Two of these go in each dental turbine, so 20,000 are needed a year. Each sits loosely round a bearing's 6.35 mm outer ring, in a chamber of 8.8 mm bore, and gives a rubber O-ring (cord 0.8 or 0.9 mm, stretched on the same ring) a flat face to press on. On the other side, the front one meets a 7.5 mm bearing flange and the rear one meets the two ends of a bowed spring washer, 8.4 mm across. The axial force is about 3 N on the rear one, and up to 58 N on the front one while a bur is changed. There is 0.2 mm of axial room, with oil, and steam at 134 °C.

The O-ring's cord reaches about 8.1 mm across, beyond the 7.5 mm flange, so the washer has to carry the rubber's outer part. An outside of 8.4 mm does that, matches the bowed washer's ends and stays 0.2 mm off the chamber's wall all round.

The bore is 6.5 mm. That leaves 0.15 mm of play on the bearing, so the washer can follow the rubber and never binds.

Stainless 304 strip, 0.15 mm thick, resists steam and oil, and nothing here needs a spring temper. The web is 0.95 mm wide, over six times the thickness, so it blanks flat. The press pierces the bore first and then blanks the outside on a pilot in that hole. Tumbling takes off the burrs that would cut the rubber.

The part in CadQuery (millimetres):

```python
"""Flat washer."""

import cadquery as cq

STRIP_T, WASHER_D = 0.15, 8.4
WASHER_BORE = 6.5

result = (
    cq.Workplane("XY")
    .circle(WASHER_D / 2)
    .circle(WASHER_BORE / 2)
    .extrude(STRIP_T)
)
```
